The gripper's cylinder is open at the rear and needs a removable, airtight end. Distances are from the housing's rear face, going in.

A 17 mm recess runs to 3.5 mm, a cone narrows it to the 16 H8 bore at 4.9 mm, and the bore goes on. A 1 mm internal circlip sits in a groove from 2.0 to 3.1 mm. The first 2 mm belong to the customer's centring spigot. The air drilling opens into the bore from 7.8 to 9.0 mm and must stay free. The piston comes back to 10 mm.

Pressure is 0.7 MPa in use and 1.05 MPa at proof, which makes 211 N outward. Between strokes the pressure drops, so the part may shift a little against the circlip but must go on sealing. Temperatures run from -10 to 60 °C. Dealers will take it out to change seals. Yearly need: 3,000.

I turn it from 6061 bar and anodise it. A 16.9 mm flange lies behind the circlip, and a cone matching the housing's stops it going in too far, so the recess needs no square shoulder. Seated, its rear face is at 3.2 mm, which gives the circlip 0.1 mm to snap in.

An O-ring of 13.2 x 1.5 mm sits on a 13.6 mm groove floor and is squeezed 0.3 mm, a fifth of its cord. Air pushes the cap back 0.2 mm against the circlip. The groove then starts at 5.1 mm, still inside the true bore, so the seal holds.

The land ahead of the O-ring ends at 8 mm, or 7.8 mm pushed back. Beyond it a 14.4 mm nose leaves 0.8 mm all round for air from the drilling, and ends at 9.4 mm, short of the piston. The rear face has no grip: with the circlip off, low air pressure pushes the cap out. Even 0.1 MPa drives it with 20 N and it can fly, so the dealer first turns the housing's rear down into a folded cloth, and keeps face and hands out of its way.

The part in FreeCAD (millimetres):

```python
"""Rear cap. Origin in the cap's own rear face, which sits 3.2 mm in from the housing's; Z goes in."""

import FreeCAD as App
import Part
from FreeCAD import Vector

EDGE = 0.3  # chamfer on the cap's outer edges
ANODISE = 0.03  # the thickness of the housing's hard coat: it closes a bore by as much, so the housing is cut that much over the finished bore and recess below
BORE_D = 16  # H8, honed
RECESS_D = 17  # H9, a centring recess for a 17 h9 spigot, 2 deep
RECESS_L = 3.5
BORE_LEAD = 1.4  # a 20 degree cone from recess to bore leads the cap's O-ring and the piston's seal in (ISO 3601-2), and seats the rear cap
CLIP_Z = 2
CLIP_GROOVE_W = 1.1
SEAL_GROOVE_W = 2  # for the O-ring
CAP_FLANGE_D = RECESS_D - 0.1
CAP_D, CAP_LAND_L = BORE_D - 0.06, 0.7
CAP_GROOVE_D, CAP_GROOVE_Z = 13.6, 2.1  # the groove stays beyond the bore's lead-in when the air pushes the cap back
CAP_NOSE_D, CAP_L = 14.4, 6.2
CAP_HOLLOW_D, CAP_HOLLOW_L = 9, 3
CAP_Z = CLIP_Z + CLIP_GROOVE_W + 0.1  # room for the retaining ring to go in
CAP_SEAT = [(d, RECESS_L - CAP_Z + BORE_LEAD * (RECESS_D + ANODISE - d) / (RECESS_D - BORE_D)) for d in (CAP_FLANGE_D, CAP_D)]  # its cone: diameter, z

f, r, land = CAP_FLANGE_D / 2, CAP_D / 2, CAP_GROOVE_Z + SEAL_GROOVE_W + CAP_LAND_L
profile = [
    (0, 0), (f - EDGE, 0), (f, EDGE), *[(d / 2, z) for d, z in CAP_SEAT],
    (r, CAP_GROOVE_Z), (CAP_GROOVE_D / 2, CAP_GROOVE_Z),
    (CAP_GROOVE_D / 2, CAP_GROOVE_Z + SEAL_GROOVE_W), (r, CAP_GROOVE_Z + SEAL_GROOVE_W),
    (r, land - EDGE), (r - EDGE, land),
    (CAP_NOSE_D / 2, land), (CAP_NOSE_D / 2, CAP_L - EDGE), (CAP_NOSE_D / 2 - EDGE, CAP_L),
    (CAP_HOLLOW_D / 2, CAP_L), (CAP_HOLLOW_D / 2, CAP_L - CAP_HOLLOW_L), (0, CAP_L - CAP_HOLLOW_L),
    (0, 0),
]
face = Part.Face(Part.makePolygon([Vector(x, 0, z) for x, z in profile]))
cap = face.revolve(Vector(0, 0, 0), Vector(0, 0, 1), 360)

result = cap
Part.show(result)
```
